- Ties the two legs of a drone's landing skid and carries half of its spray tank.
- Datum: the middle of the tube, on its axis.
- Legs: steel tubes, 17.46 mm diameter with a 0.9 mm wall, which are hardened after everything is joined to them. At this height their axes are 387.8 mm apart, and they lean towards each other by 20.5° going up.
- The tank hangs on clamps 75 mm either side of the middle.
- Hard landing: about 680 N down at each clamp (15 kg of tank and packs at 18.4 g, over four clamps).
- Wet fields, spray and mud. The finished skid is dipped and coated.
- 800 a year.

Bending decides this piece. If the legs gave no restraint, the middle would carry 680 N × 119 mm = 81 N m. A 15.88 x 0.9 mm tube has a section modulus of 150 mm³, so that is 540 MPa. Hardened 42CrMo4, counted at 1,000 MPa, bears it; it can also be welded to the legs and hardened with them, which leaves no soft zone beside the weld.

The tube is sawn to 377.8 mm. Each end is notched with a 17.5 mm cutter at the leg's 20.5° lean, so that it sits closely round the leg for TIG welding.

Two 3 mm holes on the underside, 135 mm from the middle, vent the weld and let quench oil, dip and rain run out. They lie between clamp and weld, in the stretch where the bending changes sign.

CAD program (CadQuery, mm):

```python
"""Cross tube. Notched at both ends to the legs, to which it is TIG welded."""

import math
import cadquery as cq

DECK_Z = 238
LEDGE_Z = -44
LEG_D = 17.462
LEG_WALL = 0.9  # the gear is a spring of hardened steel tube, with a thin wall
LEG_LEAN, LEG_RAKE = 20, 20.5
LEG_TOP_Y = 128
LEG_TOP_Z = 360
CROSS_D, CROSS_WALL = 15.875, LEG_WALL
GEAR_DRAIN_D, CROSS_DRAIN_Y = 3, 135  # under runner and cross tube: they vent the weld, and let quench oil, zinc dip and rain out
TANK_CLAMP_SPLIT = 0.4
CROSS_Z = DECK_Z + LEDGE_Z + TANK_CLAMP_SPLIT
CROSS_DEPTH = (LEG_TOP_Z - CROSS_Z) / math.cos(math.radians(LEG_LEAN))
CROSS_HALF = LEG_TOP_Y + CROSS_DEPTH * math.tan(math.radians(LEG_RAKE))


def polar(r, angle, z=0):
    return cq.Vector(r * math.cos(math.radians(angle)), r * math.sin(math.radians(angle)), z)


def bore(d, start, way, depth):
    """A plain round hole from start along way."""
    return cq.Solid.makeCylinder(d / 2, depth, cq.Vector(start), cq.Vector(way))


CROSS_SAWN = CROSS_HALF - 5  # half its sawn length

tube = (
    cq.Workplane("YZ")
    .circle(CROSS_D / 2)
    .circle(CROSS_D / 2 - CROSS_WALL)
    .extrude(CROSS_SAWN, both=True)
)
for s in (1, -1):
    up = polar(1, 90 + s * LEG_RAKE)
    tube = tube.cut(bore(round(LEG_D, 1), cq.Vector(s * CROSS_HALF, 0, 0) - up * 30, up, 60))
    tube = tube.cut(bore(GEAR_DRAIN_D, (s * CROSS_DRAIN_Y, 0, 0), (0, -1, 0), CROSS_D))

result = tube
```
